This is the hand control of a gas valve on a camp cooker's front wall. The user pushes it in, then turns it up to 140° anticlockwise.

Datum: the wall's outer face, on the valve's axis.
- The stem's end stands 27 mm out at rest and moves 2.5 mm inward. Its last 12 mm is 7.7 mm thick, knurled up to 8, with a flat 2 mm from the axis. At off the flat faces down, and the knob must then point up.
- Nothing may touch the wall when pushed. The wall has a 47 mm round recess behind the knob.
- A handle's side stands 64 mm from the axis, and fingers need room between.
- On the left valve's other side is an igniter, its axis 46.5 mm away at the same height. Its 21 mm collar stands 8 mm out from the wall and its 12 mm button 25.5 mm. Fingers need room here too.
- Torque against the end stop: up to 2 N·m, with wet or greasy fingers.
- Outdoors, in air warmed by the burners.
- 100,000 a year.

Greasy fingers decide the diameter. At 46 mm, 2 N·m needs 2000 / 46 = 43 N from finger and thumb, and 41 mm still remain to the handle. The left knob has less on its other side: 13 mm to the igniter's low collar and 17.5 mm to its button. A fingertip about 15 mm thick passes the button, but the knob can't grow. Forty-eight flutes round the rim give grip, and a notch at the top edge is the pointer.

I mould it in PA6-GF30, which stands the warmth and is stiff enough to hold a press fit. It is a hollow cap 24 mm high, with a 2.5 mm face and a skirt about 3 mm thick, so that it cools evenly and leaves the mould along its axis.

A 12 mm boss inside takes the last 8 mm of the stem. Its D-shaped bore is 7.66 mm, so the knurl bites in and holds the knob while the flat carries the torque. The skirt ends 5.5 mm from the wall, and 3 mm remain when the knob is pushed.

The model, in FreeCAD:

```python
"""Knob. The origin is on the axis at the skirt's open edge, 5.5 mm out from the wall's face at rest; Z points out of the wall, and Y up at off."""

import math

import FreeCAD as App
import Part
from FreeCAD import Vector

KNOB_D = 46
KNOB_H = 24
KNOB_RIBS = 48
KNOB_SEAT = 8
STEM_D = 8
STEM_FLAT = 6
KNURL_D = STEM_D - 0.3  # the stem's end before knurling, which raises it to STEM_D


def outline(points, radii):
    """A polygon with a radius at each corner."""
    points = [Vector(x, 0, z) for x, z in points]
    corners = []  # where each corner starts, its middle and where it stops
    for i, (point, r) in enumerate(zip(points, radii)):
        if not r:
            corners.append((point, point, point))
            continue
        back = (points[i - 1] - point).normalize()
        ahead = (points[(i + 1) % len(points)] - point).normalize()
        half = back.getAngle(ahead) / 2
        start = point + back * (r / math.tan(half))
        middle = point + (back + ahead).normalize() * (r / math.sin(half) - r)
        stop = point + ahead * (r / math.tan(half))
        corners.append((start, middle, stop))
    edges = []
    for i, (start, middle, stop) in enumerate(corners):
        edges.append(Part.LineSegment(corners[i - 1][2], start).toShape())
        if radii[i]:
            edges.append(Part.Arc(start, middle, stop).toShape())
    return Part.Face(Part.Wire(edges))


r, inside = KNOB_D / 2, KNOB_H - 2.5
profile = outline([(0, inside - KNOB_SEAT), (6, inside - KNOB_SEAT), (6.2, inside), (16.5, inside), (r - 3.1, 15.5), (r - 2.7, 0), (r, 0), (r - 0.3, 18), (17.75, KNOB_H), (0, KNOB_H)],
                  [0, 0, 1, 1, 2, 0, 0, 4, 0, 0])
knob = profile.revolve(Vector(0, 0, 0), Vector(0, 0, 1), 360)

rib = Part.makeCone(0.9, 1.25, 19, Vector(r + 0.3, 0, 0))
knob = knob.cut([rib.rotated(Vector(0, 0, 0), Vector(0, 0, 1), 360 * i / KNOB_RIBS) for i in range(KNOB_RIBS)])

# the pointer notch
notch = Part.makeBox(12, 14, 2.4, Vector(-6, -7, -1.2))
notch = notch.rotated(Vector(0, 0, 0), Vector(1, 0, 0), -50).translated(Vector(0, 20, 21.2))
knob = knob.cut(notch)

# the stem's flat drives it, and the stem's knurl bites in
bore_r = KNURL_D / 2 - 0.02
flat_y = STEM_D / 2 - STEM_FLAT
flat_x = math.sqrt(bore_r**2 - flat_y**2)
left, right = Vector(-flat_x, flat_y, inside), Vector(flat_x, flat_y, inside)
bore = Part.Face(Part.Wire([
    Part.Arc(left, Vector(0, bore_r, inside), right).toShape(),
    Part.LineSegment(right, left).toShape(),
])).extrude(Vector(0, 0, -KNOB_SEAT))
knob = knob.cut(bore)

result = knob
Part.show(result)
```
